A robot head of 1.25 kg turns from side to side on this fixed spindle. Datum: the top of the bracket it stands on, z up along the axis.

- Bracket: 4.5 mm thick, a 10.03 mm centring hole, and four countersunk M3 screws from below on an 18 mm circle, at 45° to the fore-and-aft line.
- Two ball bearings, 20 x 32 x 7, lie together from z = 19 to 33 and must be held both ways. Their inner rings are 23.8 mm outside.
- A servo's horn, its face at z = 36.5, drives against the spindle through two 3 mm pins on a 12 mm circle, one to the left and one to the right of the axis: 3.4 N m.
- A 4 mm stop pin at z = 14, pointing to the rear, must reach a radius of 18.5 mm, where a notch in the turning housing meets it at 50°.
- Tilting moment: 5 N m in use, 34 N m if the controller's limit fails.
- 50 a year.

All its working faces are round and share one axis, so it is turned in two set-ups and then drilled, tapped and reamed in a jig.

The tilting moment is what counts. At the 20 mm journal, 34 N m over π x 20³ / 32 = 785 mm³ gives 43 MPa. Aluminium is enough, and 7075-T6 gives the short M3 threads and pressed pins a harder wall.

A 23 mm shoulder at z = 19 bears on the lower inner ring without touching the outer one. A groove for a standard 20 mm circlip starts at z = 33, exactly two bearing widths higher.

Below, a 10 mm spigot centres the spindle in the bracket, and a 25 mm foot spreads the load round the four screws. The pin holes are 0.03 mm under size for a press fit. The stop pin's hole is 9.5 mm deep, so the pin is well held where the notch strikes it.

CAD program (build123d, mm):

```python
"""Yaw spindle."""

import math
from build123d import *

PIVOT_IN_HEAD = (0, 84, -90)
BRACKET_TOP = 20
DECK_Z = -37
YAW_BEARING = (20, 32, 7)
SPINDLE_PCD = 18
DOG_PCD = 12
SPINDLE_FOOT = PIVOT_IN_HEAD[2] + BRACKET_TOP
SPINDLE_SEAT, SPINDLE_L = DECK_Z - 2 * YAW_BEARING[2] - SPINDLE_FOOT, 36
STOP_PIN = (4, 16)
STOP_PIN_Z = 14
STOP_PIN_IN = 9
Y = Vector(0, 1, 0)
Z = Vector(0, 0, 1)
CUT = Mode.SUBTRACT
UP = (Align.CENTER, Align.CENTER, Align.MIN)


def spot(origin, z_dir, x_dir=None):
    return Location(Plane(origin, x_dir=x_dir, z_dir=z_dir))


def peg(start, way, length, d, mode=Mode.ADD):
    """A round boss, or a flat-bottomed hole."""
    with Locations(spot(start, way)):
        Cylinder(d / 2, length, align=UP, mode=mode)


def polar(r, degrees):
    return r * math.cos(math.radians(degrees)), r * math.sin(math.radians(degrees))


def ring_of(d, count, first=0):
    return [polar(d / 2, first + 360 * k / count) for k in range(count)]


def turned(profile):
    """A solid of revolution about z from (radius, z) corners."""
    with BuildSketch(Plane.XZ) as section:
        Polygon(*profile, align=None)
    revolve(section.sketch, Axis.Z)


def spindle_profile():
    r, groove = YAW_BEARING[0] / 2, SPINDLE_SEAT + 2 * YAW_BEARING[2]
    return [(0, -2.5), (4.6, -2.5), (5, -2.1), (5, 0), (12.5, 0), (12.5, 10), (11.5, 11), (11.5, SPINDLE_SEAT), (r, SPINDLE_SEAT), (r, groove), (r - 0.5, groove), (r - 0.5, groove + 1.3),
            (r, groove + 1.3), (r, SPINDLE_L - 0.5), (r - 0.5, SPINDLE_L), (0, SPINDLE_L)]  # groove to DIN 471


with BuildPart() as spindle:
    turned(spindle_profile())
    for x, y in ring_of(SPINDLE_PCD, 4, 45):
        peg((x, y, 0), Z, 7, 3, CUT)  # M3
        peg((x, y, 0), Z, 9, 2.5, CUT)
    for x, y in ring_of(DOG_PCD, 2):
        peg((x, y, SPINDLE_L), -Z, 7, 2.97, CUT)
    neck = spindle_profile()[7][0]
    peg((0, neck, STOP_PIN_Z), -Y, STOP_PIN_IN + 0.5, STOP_PIN[0] - 0.03, CUT)

result = spindle.part
```
